A swivelling caster carries the nose of a floor robot, and this stem is the upright pivot that joins its nylon fork to the chassis. The chassis has a sleeve with a 5.15 mm bore, 13 mm long, and directly under it the fork has a 4.88 mm hole, 8.2 mm deep; the fork's top face bears the upward load on the chassis, but the wheel trails 9 mm behind the pivot and can take 44 N. Assembly is from above, where a circuit board later lies 13 mm over the sleeve, the fork must hang on when the robot is picked up, and 300,000 stems are needed a year.

The stem has to turn in the sleeve, stay fast in the fork and carry the fork when the robot is lifted. A headed steel pin does all three.

Its shank is 4.96 mm: 0.19 mm of play in the sleeve, and 0.08 mm of interference in the fork. Over 13 mm that play lets the caster tilt by less than a degree. The trailing wheel bends the stem with 44 × 9 = 396 N mm, or 33 MPa, so strength doesn't set the size.

Under the head it is 21 mm long. It is pressed in until 0.2 mm is left between head and sleeve, so that the swivel can't bind, and then reaches 7.8 mm into the fork without touching the bottom. Nothing on the pin sets that gap, and pressed further the head would clamp the sleeve against the fork: a slotted 0.2 mm shim under the head, drawn out afterwards, sets it. The head, 8 mm wide and 1.5 mm thick, laps the sleeve's bore by 1.4 mm all round. The tip is chamfered to start the press fit. Cold heading forms head and shank from wire.

The part in CadQuery (millimetres):

```python
"""Caster stem, drawn upside down: the underside of its head is at z = 0, and its tip points up."""

import cadquery as cq

AXLE_D = 4.96


def headed_pin(z0, z1, d=AXLE_D):
    r, head = d / 2, d / 2 + 1.5
    return [(0, z0 - 1.5), (head - 0.4, z0 - 1.5), (head, z0 - 1.1), (head, z0), (r, z0), (r, z1 - 0.5), (r - 0.4, z1), (0, z1)]


STEM_L = 21
STEM_PROFILE = headed_pin(0, STEM_L)

stem = cq.Workplane("XZ").polyline(STEM_PROFILE).close().revolve(360, (0, 0), (0, 1))

result = stem
```
